Four circuit boards and their wiring sit on the back of a robot's winch box, and hands must be kept off them. We build one robot a year, so keep this piece simple.

Measure from the box's middle plane and from the floor, in mm. On each side an upright bar, 12 wide, stands from height 640 to 955, with its centre 104 from the middle. The bars' rear faces lie in one plane and have M4 threads at heights 650, 797 and 945. Wiring comes within 1 mm of that plane, so nothing may reach in front of it.

The piece comes off whenever a drive's plug is pulled. It turns with the robot, carries no load but its own weight, and may reach 115 to each side and from 625 to 970 in height. Dry indoor air.

Both bars already end in one plane clear of the wiring, so a flat sheet is enough. Flanges turned forward would run into the leads. The piece is laser-cut from 5052 and needs no bend and no tool.

It measures 220 × 325 mm, which brings it flush with the bars' outer sides and 5 mm past their ends. At 2 mm thick it weighs 220 × 325 × 2 × 2.68 × 10⁻⁶ = 0.38 kg, so one hand holds it while the other drives the screws.

Six 4.5 mm holes sit over the bars' M4 threads. They have 0.5 mm of play, enough for two bars that are screwed on separately. The corners are rounded to 5 mm and all edges are broken, since the cover is handled at every service. It is anodised.

CAD program (build123d, mm):

```python
"""Board cover. Lies on the two upright bars, with wiring within 1 mm of it; its edges, drawn sharp here, are broken after cutting.
Its x runs across from the box's middle plane, its y is the height from the floor, and its face at z = 0 lies on the bars"""

from build123d import *

CLEAR = {3: 3.4, 4: 4.5, 5: 5.5, 6: 6.6, 8: 9, 16: 17.5}
BOX_HALF = 98
MOTOR_PLATE_T = 12
COVER_T = 2
COVER_Z = (635, 960)
COVER_SCREWS_Z = (650, 797, 945)


def oblong(w, h, radius, centre=(0, 0)):
    with BuildSketch() as sketch:
        with Locations(centre):
            RectangleRounded(w, h, radius) if 2 * radius < min(w, h) else SlotOverall(w, h)
    return sketch.sketch


def holes(points, z, d, depth=None, sink=0, way=-1):
    """Holes from the face at z, downward or (way = 1) upward; sink is the diameter of a 90 degree countersink."""
    with Locations(*[Location((x, y, z), (0 if way < 0 else 180, 0, 0)) for x, y in points]):
        if sink:
            CounterSinkHole(d / 2, sink / 2, depth, 90)
        else:
            Hole(d / 2, depth)


COVER_SCREWS = [(s * (BOX_HALF + MOTOR_PLATE_T / 2), z) for s in (-1, 1) for z in COVER_SCREWS_Z]


def cover_outline():
    return oblong(2 * (BOX_HALF + MOTOR_PLATE_T), COVER_Z[1] - COVER_Z[0], 5, (0, sum(COVER_Z) / 2))


with BuildPart() as part:
    extrude(cover_outline(), COVER_T)
    holes(COVER_SCREWS, COVER_T, CLEAR[4])

result = part.part
```
